- Closes the filler of a drone's 16 L spray tank, and is opened with wet gloves at every refill.
- Datum: the foot of the filler neck, z up.
- Neck: M116 x 3 outside thread from z 16 to its rim at z 40.
- Flat gasket: 115 mm outside, 103 mm inside, 2 mm thick, squeezed to 1.6 mm on the rim.
- An air inlet valve with an M8 thread, 7 mm long, stands in the cap's middle. A tether's ring turns under its head.
- The tether's 3 mm cord lies round the neck's foot, up to z 3.5.
- The hub's nearest edge is 87 mm from the axis, and the cap lifts straight up past it.
- Crop chemicals, sun and slosh; 2,000 a year.

Crop chemicals and a gloved hand decide this piece. Polypropylene resists the spray. Eight lobes reach 68 mm from the axis, well beyond the thread, for grip and leverage, and still pass the hub's edge. They are cored from below to avoid thick lumps.

The thread runs from z 19 to 36, more than five turns on the neck. It is cut on the lathe after moulding, so the mould needs no unscrewing core. Behind it a relief wider than the crests takes the gasket, which springs in and stays when the cap comes off. The ceiling at z 41.6 gives the gasket its 1.6 mm.

A central boss makes the 3 mm top 6 mm thick for the M8 valve. Eight ribs tie it to the rim. They start 7 mm from the axis, inside the boss, whose radius is 8 mm; from 9 mm they would miss it by 1 mm. The skirt ends at z 5, above the tether's cord. Two side windows, 34 x 4 mm, lie below the thread and are formed by slides.

CAD program (build123d, mm):

```python
"""Filler cap."""

import math
from functools import cache
from build123d import *

DRAFT = 1.5
RIB_DRAFT = 0.7
SIDES = (1, -1)
GASKET_SET = 1.6
FILLER_THREAD = 116
FILLER_H = 40
NECK_PITCH = 3
CAP_WALL = 3
RELIEF_SHORT = 0.3
FILLER_NUT = (19, 36)
FILLER_SKIRT = 5
LOBES, LOBE_R, LOBE_FROM, LOBE_TOP, CAP_WINDOW = 8, 68, 23, 51, (34, 4, 13)


def rod(a, b, d, d_end=None):
    """A cylinder, or a cone, from a to b."""
    way = Vector(b) - Vector(a)
    at = Plane(a, z_dir=way)
    return Solid.make_cylinder(d / 2, way.length, at) if d_end in (None, d) else Solid.make_cone(d / 2, d_end / 2, way.length, at)


def lean(height, draft):
    return abs(height) * math.tan(math.radians(draft))


def post(x, y, z0, z1, d, draft=0):
    """An upright round, d across at z0, that narrows toward z1."""
    return rod((x, y, z0), (x, y, z1), d, d - 2 * lean(z1 - z0, draft))


def flat(points, at=Plane.XY):
    return at * Face(Wire.make_polygon([(*p, 0) for p in points]))


def spun(profile, axis=Axis.Z):
    """The profile of (radius, station) points, revolved about Z or X."""
    face = flat(profile, Plane.XZ) if axis == Axis.Z else flat([(s, -r) for r, s in profile], Plane.XZ)
    return Solid.revolve(face, 360, axis)


def inset(points, by):
    """An anticlockwise polygon with its sides moved inward."""
    out = []
    for a, b, c in zip(points[-1:] + points, points, points[1:] + points[:1]):
        n, m = (Vector(p[1] - q[1], q[0] - p[0]).normalized() for p, q in ((a, b), (b, c)))
        out.append(tuple(Vector(b) + (n + m) * (by / (1 + n.dot(m))))[:2])
    return out


def prism(points, z0, z1, draft=0, r=0):
    """An anticlockwise polygon at z0, with corners of radius r, that narrows toward z1."""
    ends, rings = [], []
    for z, by in ((z0, 0), (z1, lean(z1 - z0, draft))):
        rings.append([(*p, z) for p in inset(points, by)])
        face = Face(Wire.make_polygon(rings[-1]))
        ends.append(face.fillet_2d(r - by, face.vertices()) if r else face)
    if not draft:
        return Solid.extrude(ends[0], (0, 0, z1 - z0))
    if r:
        return Solid.make_loft([end.outer_wire() for end in ends], ruled=True)
    low, high = rings
    return Solid(Shell(ends + [Face(Wire.make_polygon([low[k - 1], low[k], high[k], high[k - 1]])) for k in range(len(low))])).fix()


def block(x0, x1, y0, y1, z0, z1, draft=0, r=0):
    (x0, x1), (y0, y1) = sorted((x0, x1)), sorted((y0, y1))
    return prism([(x0, y0), (x1, y0), (x1, y1), (x0, y1)], z0, z1, draft, r)


def rib(a, b, root, tip, t, draft=RIB_DRAFT):
    """A rib from a to b, t thick at its tip."""
    a, b = Vector(a), Vector(b)
    side = Vector(a.Y - b.Y, b.X - a.X).normalized() * (t / 2)
    return prism([tuple(p)[:2] for p in (a - side, b - side, b + side, a + side)], tip, root, -draft)


def cut(*tools):
    add(list(tools), mode=Mode.SUBTRACT)


def turned(shapes, angles):
    return [Rot(0, 0, a) * s for a in angles for s in shapes]


def cap_shell(thread, height, skirt, belt, nut, cut_thread):
    """A screw cap over a neck that stands on z = 0, widest at its belt. Its thread is cut after moulding"""
    r, ceiling, core = thread / 2, height + GASKET_SET, (thread - NECK_PITCH) / 2 - 0.1
    seat, relief = core - lean(ceiling - nut[0], RIB_DRAFT), ceiling - RELIEF_SHORT
    inside = [(seat, relief), (r + 0.2, relief), (r + 0.2, nut[1]), (r, nut[1]), (r, nut[0])] if cut_thread else [(core, nut[0])]
    outside = [(r + 3.3 - lean(z - belt, RIB_DRAFT), z) for z in sorted({skirt, belt, ceiling + CAP_WALL})]
    return spun([(0, ceiling + CAP_WALL), (0, ceiling), (seat, ceiling), *inside, (r + 0.3, nut[0]), (r + 0.6, skirt), *outside])


def lobe_cores():
    return turned([block(FILLER_THREAD / 2 + 3.6, LOBE_R - 2.2, -9, 9, LOBE_FROM - 1, LOBE_TOP - 2.4, RIB_DRAFT)], [360 * k / LOBES for k in range(LOBES)])


def cap_windows():
    width, height, z = CAP_WINDOW
    return [Rot(-s * 90, 0, 0) * block(-width / 2, width / 2, -s * z - height / 2, -s * z + height / 2, FILLER_THREAD / 2 - 6, LOBE_R + 30, -1) for s in SIDES]


@cache
def make_filler_cap(cut_thread=True):
    top = FILLER_H + GASKET_SET + CAP_WALL
    with BuildPart() as cap:
        add(cap_shell(FILLER_THREAD, FILLER_H, FILLER_SKIRT, LOBE_FROM, FILLER_NUT, cut_thread))
        with PolarLocations(0, LOBES):
            add([block(FILLER_THREAD / 2 + 1.2, LOBE_R, -11.5, 11.5, LOBE_FROM, LOBE_TOP, RIB_DRAFT, r=2), rib((7, 0), (FILLER_THREAD / 2 + 2, 0), top - 1, top + 3, 1.8)])
        add(post(0, 0, top - 1, top + 3, 16, DRAFT))
        cut(*lobe_cores(), *cap_windows(), post(0, 0, FILLER_H, top + 3, 8 if cut_thread else 6))
    return cap.part


result = make_filler_cap()
```
